Guide a 36 mm flexible conduit up the flat outer face of a robot's upper arm. The flat is 90 mm wide, and the conduit lies on it along the middle. At each of two places there are four M4 threads, 58 mm apart across the arm and 26 mm along it. Between the two places the conduit runs straight; beyond each it bends and twists as the neighbouring joint swings, so it needs to be tied at that side and guided without being pinched. Coolant and chips reach it. The arm works close to machine doors, so nothing should stand more than 45 mm off the face. Yearly need: 600, two to a robot.

A bent hat of sheet does this in one piece. It is laser-cut from 1.5 mm stainless 304, which needs no paint in coolant, and then the feet and legs are bent with a 2 mm inside radius.

Inside it is 37 mm wide and 36.5 mm high, so the 36 mm conduit is guided but not squeezed. The top stands 38 mm off the arm. The clamp is 46 mm long, which takes the screws 26 mm apart and gives the conduit a bearing long enough not to kink it. The feet spread to 76 mm, inside the 90 mm flat, and the M4 heads sit clear of the bends.

A tongue 22 mm wide runs 20 mm past one end of the roof. A cable tie round tongue and conduit holds the conduit lengthwise. On plain edges only friction keeps the tie from sliding off the free end, which is the way the moving conduit pulls, so each long edge of the tongue has a notch 6 mm wide and 3 mm deep, its middle 10 mm past the roof's end. It takes a tie up to 4.8 mm wide, leaves 16 mm of tongue between the notches, and is cut by the laser with the rest. The clamp's hole pattern is symmetrical, so the same piece is turned round at the other place and both tongues point toward the moving ends.

The part in CadQuery (millimetres):

```python
"""Conduit clamp. A hat that guides the conduit, with a tongue for a cable tie."""

import cadquery as cq

CLEARANCE = {3: 3.4, 4: 4.5, 5: 5.5, 6: 6.6, 8: 9, 10: 11, 12: 13.5}


def corners(u, v, at=(0, 0)):
    return [(at[0] + i * u / 2, at[1] + j * v / 2) for i, j in ((1, 1), (-1, 1), (-1, -1), (1, -1))]


CONDUIT_D = 36
CLAMP_L = 46
CLAMP_T = 1.5
CLAMP_W = 76
CLAMP_TAB = (22, 20)
CLAMP_NOTCH = (6, 3, 10)  # keeps the cable tie on the tongue: wide, deep, and its middle from the roof's end
CLAMP_INSIDE, CLAMP_H, CLAMP_BEND = CONDUIT_D + 1, CONDUIT_D + 0.5, 2
CLAMP_BOLTS = corners(58, 26)


def clamp_tongue():
    """The tongue, with a notch for the cable tie in each long edge."""
    wide, deep, out = CLAMP_NOTCH
    notches = (
        cq.Workplane("XY", origin=(0, CLAMP_L / 2 + out, CLAMP_H))
        .pushPoints([(side * CLAMP_TAB[0] / 2, 0) for side in (1, -1)])
        .rect(2 * deep, wide)
        .extrude(CLAMP_T)
    )
    return (
        cq.Workplane("XY", origin=(0, CLAMP_L / 2, CLAMP_H))
        .rect(CLAMP_TAB[0], 2 * CLAMP_TAB[1])
        .extrude(CLAMP_T)
        .edges("|Z")
        .fillet(3)
        .cut(notches)
    )


def along(*spots):
    """Picks the edges that stand at these (x, z), on either side of the middle."""
    return lambda edge: any(
        abs(abs(edge.Center().x) - x) < 0.01 and abs(edge.Center().z - z) < 0.01 for x, z in spots
    )


r, h, t, foot = CLAMP_INSIDE / 2, CLAMP_H, CLAMP_T, CLAMP_W / 2
half = [(r + t, h + t), (r + t, t), (foot, t), (foot, 0), (r, 0), (r, h)]
section = half + [(-u, v) for u, v in half[::-1]]

clamp = (
    cq.Workplane("XZ")
    .polyline(section)
    .close()
    .extrude(CLAMP_L / 2, both=True)
    .edges("|Y")
    .filter(along(half[1], half[5]))
    .fillet(CLAMP_BEND)
    .edges("|Y")
    .filter(along(half[0], half[4]))
    .fillet(CLAMP_BEND + t)
)
clamp = clamp.union(clamp_tongue())

bolt_holes = cq.Workplane("XY").pushPoints(CLAMP_BOLTS).circle(CLEARANCE[4] / 2).extrude(t)
result = clamp.cut(bolt_holes)
```
